- A shield for the open foot of a robot's lower arm: it keeps the cables beside it, and anything dropped, out of the gap.
- It fits round a rim of the arm, 430 mm across and 25 mm wide. Widths are measured from the rim's outer edge, angles forward from straight down.
- Three M6 threads in the rim, 12 mm from that edge, at −2°, 30° and 62°.
- Cover at least from straight down to 80° forward, and 150 mm of width.
- Cable bundles pass beyond about 170 mm of width and must not be touched.
- Forward of about 94°, the arm's casting rises past the rim within 40 mm of the edge.
- It moves with the arm and carries no load but knocks and its own weight. Oil mist and dust.
- 600 a year.

Nothing but knocks loads this shield, so a plastic sheet is enough, and its smooth edge is kinder to cables than cut steel. ABS 4 mm thick is cut flat with its holes, then bent hot over a drum to 215 mm inside radius, the rim's own. A simple drum is the only forming tool.

The sheet is 168 mm wide, which stops just short of the cables. It runs from 10° behind straight down to 95° forward. Most of that width stands free of the rim, and the curve stiffens it.

Over the first 62 mm of width it ends at 82° instead, so that it stays clear of the casting that rises there. Three 6.6 mm holes match the M6 threads along the rim.

The model, in FreeCAD:

```python
"""Cable guard. z is the width from the rim's outer edge; angles run forward from the guard's rear end, which lies 10 degrees behind straight down."""

import math
import FreeCAD as App
import Part
from FreeCAD import Vector


def polar(radius, angle, z=0):
    return Vector(radius * math.cos(math.radians(angle)), radius * math.sin(math.radians(angle)), z)


CLEARANCE = {3: 3.4, 4: 4.5, 5: 5.5, 6: 6.6, 8: 9, 10: 11, 12: 13.5, 16: 17.5, 24: 26}
HUB_R = 215
GUARD_T, GUARD_WIDTH, GUARD_ARC, GUARD_NOTCH, GUARD_LAP, GUARD_SCREWS = 4, 168, 105, (92, 62), 12, (8, 40, 72)


def sleeve_section(bore, outside, start, end):
    corners = [(bore / 2, start), (outside / 2, start), (outside / 2, end), (bore / 2, end), (bore / 2, start)]
    return Part.Face(Part.makePolygon([Vector(r, 0, z) for r, z in corners]))


upper = sleeve_section(2 * HUB_R, 2 * (HUB_R + GUARD_T), GUARD_NOTCH[1], GUARD_WIDTH).revolve(Vector(0, 0, 0), Vector(0, 0, 1), GUARD_ARC)
lower = sleeve_section(2 * HUB_R, 2 * (HUB_R + GUARD_T), 0, GUARD_NOTCH[1]).revolve(Vector(0, 0, 0), Vector(0, 0, 1), GUARD_NOTCH[0])
part = upper.fuse(lower).removeSplitter()

holes = [Part.makeCylinder(CLEARANCE[6] / 2, GUARD_T + 1, polar(HUB_R + GUARD_T, a, GUARD_LAP), -polar(1, a)) for a in GUARD_SCREWS]
part = part.cut(holes)

result = part
Part.show(result)
```
